Needed 4,000 times a year, this piece closes a servo's gear train, holds the top of its shafts and fixes the servo to a tray. Its underside is z = 0, and x runs from its middle.

The tray needs holes at x = ±13.65: 1.9 mm on the centre line and 1.5 mm at y = ±2.5. The servo is 8 mm thick. M1.2 screws with 1.9 mm heads stand at (±10.65, ±2.9).

A 4 × 7 × 2 mm bearing sits at x = 6.5, z = 4.8 to 6.8, under 211 N and outward thrust; its inner ring is 4.75 mm across. Pins of 0.99 mm (x = −2.45, top 4.4) and 1.19 mm (x = 1.75, top 6.5) need support; the second brings 166 N. Their gear stacks end at 2.6 and 4.8. Wheels reach 7.0 mm across. Posts of 20.15 × 7.15 mm outline enter from below. The horn turns above z = 7.3.

Wheels 7.0 mm across in an 8 mm servo leave little wall: the gear room is 7.2 mm wide with 0.4 mm sides. Aluminium 6061-T6, milled, gives those walls and an accurate bearing seat. The inside is cut in one set-up, so bearing and pin holes keep their distances.

The seat is 6.99 mm for a light press, with a 0.5 mm wall. A lip above it holds outward thrust, relieved by 0.08 mm so that it touches only the outer ring.

The first gear stack ends low, so a rib 2.2 mm wide comes down to z = 2.6 and holds that pin over 1.8 mm. Beyond the rib, the motor end is hollowed up to 6.6 mm to save mass.

The raised part ends in full rounds. This frees room on the 1.1 mm tab plate for the screw heads, which clear the rounds by 0.1 mm. Its top is at 7.2 mm, under the horn.

The part in CadQuery (millimetres):

```python
"""Gear cover."""

import math
import cadquery as cq

CASE_T = 8.0
CASE_R = 1.0
TAB_SPAN, PLATE_T = 30.0, 1.1
TAB_HOLE_X, TAB_HOLE_Y, TAB_MID_D, TAB_SIDE_D = 13.65, 2.5, 1.9, 1.5
DOME_L, DOME_TOP = 21.0, 7.2
EDGE = 0.1
LEAD_L = 0.3
LEAD_W = 0.1
SCREW_X = 10.65
SCREW_Y = 2.9
SCREW_CLEAR_D = 1.3
SCREWS = [(x, y) for x in (-SCREW_X, SCREW_X) for y in (-SCREW_Y, SCREW_Y)]
TAB_MID_HOLES = [(x, 0) for x in (-TAB_HOLE_X, TAB_HOLE_X)]
TAB_SIDE_HOLES = [(x, y) for x in (-TAB_HOLE_X, TAB_HOLE_X) for y in (-TAB_HOLE_Y, TAB_HOLE_Y)]
# module, pinion teeth, wheel teeth
MESH = {
    2: (0.15, 12, 44),  # to gear 2, low on the second pin
    5: (0.25, 11, 27),  # to the output gear
}
CENTRES = {n: module * (pinion + wheel) / 2 for n, (module, pinion, wheel) in MESH.items()}
OUTPUT_X = 6.5
PIN_B_X = OUTPUT_X - CENTRES[5]
PIN_A_X = PIN_B_X - CENTRES[2]
RING_GRIP = 0.01
BORE_A, BORE_B, PIN_A_L, PIN_B_L = 1.0, 1.2, 6.0, 10.0
UPPER_D, UPPER_WIDTH, UPPER_Z = 7.0, 2.0, 4.8
UPPER_SEAT_D = UPPER_D - RING_GRIP
GEAR_ROOM_L, GEAR_ROOM_W, ROOM_R = 20.2, 7.2, 2.0
RIB_Z, RIB_W, ROOF_Z = 2.6, 2.2, 6.6
RELIEF_D, RELIEF_H, SPLINE_HOLE_D = 5.6, 0.08, 4.2
PIN_B_Z, PIN_ROOM, PIN_LEAD = -3.5, 0.15, 0.15
MOTOR_Z = -1.6


def gear_room(height):
    """The round-ended gear room, from Z = 0 up."""
    return cq.Workplane("XY").slot2D(GEAR_ROOM_L, GEAR_ROOM_W).extrude(height)


def cover_room(side, height):
    """The deep part of the gear room on the motor side (-1) or the output side (1) of the rib."""
    rib_x = PIN_A_X + side * RIB_W / 2
    end_x = side * TAB_SPAN
    room = (
        cq.Workplane("XY")
        .center((rib_x + end_x) / 2, 0)
        .rect(abs(end_x - rib_x), GEAR_ROOM_W)
        .extrude(height)
        .edges("|Z")
        .fillet(ROOM_R)
    )
    return room.intersect(gear_room(height))


def lead_taper(width):
    """The draft angle of a lead-in that flares by width."""
    return math.degrees(math.atan(width / LEAD_L))


def disc(diameter, height):
    """A cylinder on the output axis, from Z = 0 up."""
    return cq.Workplane("XY").center(OUTPUT_X, 0).circle(diameter / 2).extrude(height)


def pin_hole(x, z, diameter, depth):
    """A flat-bottomed hole with a lead-in, from z up."""
    r = diameter / 2
    return (
        cq.Workplane("XZ")
        .polyline([(0, 0), (r + PIN_LEAD, 0), (r, 0.6 * PIN_LEAD), (r, depth), (0, depth)])
        .close()
        .revolve(360, (0, 0, 0), (0, 1, 0))
        .translate((x, 0, z))
    )


plate = cq.Workplane("XY").rect(TAB_SPAN, CASE_T).extrude(PLATE_T).edges("|Z").fillet(CASE_R)
dome = cq.Workplane("XY").slot2D(DOME_L, CASE_T).extrude(DOME_TOP)
cover = plate.union(dome).faces("<Z or >Z").edges().chamfer(EDGE)

cover = (
    cover.cut(gear_room(RIB_Z))
    .cut(cover_room(-1, ROOF_Z))
    .cut(cover_room(1, UPPER_Z))
)

# bearing seat, relieved above the inner ring
cover = (
    cover.cut(disc(UPPER_SEAT_D, UPPER_Z + UPPER_WIDTH))
    .cut(disc(RELIEF_D, UPPER_Z + UPPER_WIDTH + RELIEF_H))
    .cut(disc(SPLINE_HOLE_D, DOME_TOP))
)

# flared mouths of the gear room and the bearing seat
room_lead = (
    cq.Workplane("XY")
    .slot2D(GEAR_ROOM_L + 2 * LEAD_W, GEAR_ROOM_W + 2 * LEAD_W)
    .extrude(LEAD_L, taper=lead_taper(LEAD_W))
)
seat_lead = (
    cq.Workplane("XY", origin=(OUTPUT_X, 0, UPPER_Z))
    .circle(GEAR_ROOM_W / 2)
    .extrude(LEAD_L, taper=lead_taper((GEAR_ROOM_W - UPPER_SEAT_D) / 2))
)
cover = cover.cut(room_lead).cut(seat_lead)

cover = cover.cut(pin_hole(PIN_A_X, RIB_Z, BORE_A, MOTOR_Z + PIN_A_L + PIN_ROOM - RIB_Z))
cover = cover.cut(pin_hole(PIN_B_X, UPPER_Z, BORE_B, PIN_B_Z + PIN_B_L + PIN_ROOM - UPPER_Z))

for places, diameter in ((TAB_MID_HOLES, TAB_MID_D), (TAB_SIDE_HOLES, TAB_SIDE_D), (SCREWS, SCREW_CLEAR_D)):
    cover = cover.cut(cq.Workplane("XY").pushPoints(places).circle(diameter / 2).extrude(DOME_TOP))

result = cover
```
